The front of a toy robot's legs needs a dark inlay that also hides the joint to the shaft inside. Heights are from the axis of the body's one fixing screw; depths are forward from the shaft's axis.

The legs have a recess 1.4 mm deep. Its half width is 7.6 at -4.5, 8.4 at 2.5, 13.3 at 3.5 and 20.3 at 64.2. The face round it is 10.9 mm forward at the screw and leans forward by 4 mm in 72. A moulded skirt covers the middle from 36.3 upward, with a half width of 5.5 there, 9.8 at 41, 10.2 at 55 and 8.6 at 71. The recess has its widths 9 mm forward, and its sides open by 0.6 degrees toward the front; the skirt has its widths 7 mm forward, and its sides close by 1 degree.

The M2.5 x 10 pan head screw passes through the inlay. Its thread in the shaft lies between 5 and 1.5 mm from the axis, and a moving rod of 0.8 mm radius runs at the centre. Make 60,000 a year.

A thin coloured inlay with sharp edges is a job for moulded ABS. It is 1.3 mm thick, so it lies 0.1 mm below the legs' face, and its outline starts with 0.1 mm of play to recess and skirt. With the drafts, the gap seen from the front is 0.14 to 0.25 mm at the recess and 0.27 to 0.32 mm at the skirt, widest at the top. Round the skirt it becomes a fork with two prongs.

The screw sets the one critical height. On the inlay's bare face, 10.8 mm out, a 10 mm screw would end 0.8 mm from the axis, against the rod. A collar raises the head's seat to 11.9 mm, so the tip stops at 1.9 mm and still has 3.1 mm of thread. The collar's seat is level although the face slopes. Its hole is 2.8 mm across.

Three V-grooves 0.4 mm deep, at 9, 21 and 33 mm, break up the plain face.

The screw holds only the foot. The prongs just lie in the recess, so a fingernail could lift their tips. I accept that, because the screw then frees both inlay and body.

CAD program (build123d, mm):

```python
"""Leg panel. The screw's axis is at z = 79; the shaft's axis is at y = 0, and forward is toward -y."""

import math
from bisect import bisect
from build123d import *

DRAFT = 1  # degrees on walls
PLAY = 0.1
CROSS_SEAT = -11.9
CROSS_SCREW_Z = 79
CROSS_THREAD = 2.5
LEG_FRONT = [(72, -10.5), (144, -14.5)]  # z, y
LEG_PANEL, PANEL = [(7.6, 74.5, 0.5), (8.4, 81.5, 2), (13.3, 82.5, 0.5), (20.3, 143.2, 0.5)], 1.4
LEG_LINES = (88, 100, 112)
TASSET = [(5.5, 115.3, 4), (9.8, 120, 6), (10.2, 134), (8.6, 150)]


def spot(axis, u, v, w):
    """The point w along an axis and (u, v) across it: (y, z) for x, (x, z) for y, (x, y) for z."""
    return Vector({"x": (w, u, v), "y": (u, w, v), "z": (u, v, w)}[axis])


def both(half):
    """A whole outline from its half at positive u."""
    return [*half, *[(-p[0], *p[1:]) for p in half[::-1] if p[0]]]


def corners(points):
    """Each corner of an outline with its radius and the directions to the corners before and after it."""
    flat = [Vector(p[0], p[1]) for p in points]
    for k, p in enumerate(points):
        yield flat[k], p[2] if len(p) > 2 else 0, (flat[k - 1] - flat[k]).normalized(), (flat[(k + 1) % len(flat)] - flat[k]).normalized()


def inset(points, by):
    """An outline moved inward; its radii follow."""
    hand = math.copysign(1, sum(a[0] * b[1] - a[1] * b[0] for a, b in zip(points, [*points[1:], points[0]])))
    moved = []
    for corner, radius, back, on in corners(points):
        first, second = Vector(back.Y, -back.X) * hand, Vector(-on.Y, on.X) * hand
        new = corner + (first + second) * (by / (1 + first.dot(second)))
        moved.append((new.X, new.Y, radius and max(radius - math.copysign(1, on.cross(back).Z * hand) * by, 0.25)))
    return moved


def outline(axis, points, w):
    """A closed wire across an axis through corners (u, v) or (u, v, radius)."""
    runs = []
    for corner, radius, back, on in corners(points):
        half = math.acos(max(back.dot(on), -1)) / 2
        run = [corner + back * (radius / math.tan(half)), corner + (back + on).normalized() * (radius / math.sin(half) - radius), corner + on * (radius / math.tan(half))] if radius else [corner]
        runs.append([spot(axis, p.X, p.Y, w) for p in run])
    edges = []
    for run, following in zip(runs, [*runs[1:], runs[0]]):
        edges += [Edge.make_three_point_arc(*run)] if len(run) > 1 else []
        edges.append(Edge.make_line(run[-1], following[0]))
    return Wire(edges)


def facets(axis, levels):
    """A ruled loft through outlines: (w, corners) for each level."""
    return Solid.make_loft([outline(axis, points, w) for w, points in levels], ruled=True)


def prism(axis, points, start, end, draft=DRAFT):
    """An outline extruded from start to end, narrowing by its draft."""
    if draft:
        return facets(axis, [(start, points), (end, inset(points, abs(end - start) * math.tan(math.radians(draft))))])
    return Solid.extrude(Face(outline(axis, points, start)), spot(axis, 0, 0, end - start))


def rod(axis, at, d, start, end, draft=0):
    """A round of diameter d at start, narrowing by its draft toward end."""
    plane, length = Plane(spot(axis, *at, start), z_dir=spot(axis, 0, 0, end - start)), abs(end - start)
    return Solid.make_cone(d / 2, d / 2 - length * math.tan(math.radians(draft)), length, plane) if draft else Solid.make_cylinder(d / 2, length, plane)


def along(table, x):
    """Reads a table of (x, value) between its rows."""
    k = min(max(bisect([row[0] for row in table], x), 1), len(table) - 1)
    return table[k - 1][1] + (table[k][1] - table[k - 1][1]) * (x - table[k - 1][0]) / (table[k][0] - table[k - 1][0])


def common(first, *others):
    for other in others:
        first = (first & other).solids().sort_by(SortBy.VOLUME)[-1]
    return first


def join(*solids):
    add(list(solids))


def cut(*solids):
    add(list(solids), mode=Mode.SUBTRACT)


def leg_front(depth):
    """All that lies in front of the legs' sloping face, moved back by depth."""
    return prism("x", [(along(LEG_FRONT, 60) + depth, 60), (along(LEG_FRONT, 160) + depth, 160), (-40, 160), (-40, 60)], -40, 40, 0)


with BuildPart() as panel:
    join(common(prism("y", inset(both(LEG_PANEL), PLAY), -9, -20), leg_front(PANEL)))
    cut(leg_front(0.1), prism("y", inset(both(TASSET), -PLAY), -9, -20, -DRAFT))
    cut(*[prism("x", [(along(LEG_FRONT, z) + 0.5, z), (along(LEG_FRONT, z) - 0.5, z + 1), (along(LEG_FRONT, z) - 0.5, z - 1)], -25, 25, 0) for z in LEG_LINES])
    join(rod("y", (0, CROSS_SCREW_Z), 6.2, along(LEG_FRONT, CROSS_SCREW_Z) + 0.8, CROSS_SEAT, 10))
    cut(rod("y", (0, CROSS_SCREW_Z), CROSS_THREAD + 0.3, -15, 0))

result = panel.part
```
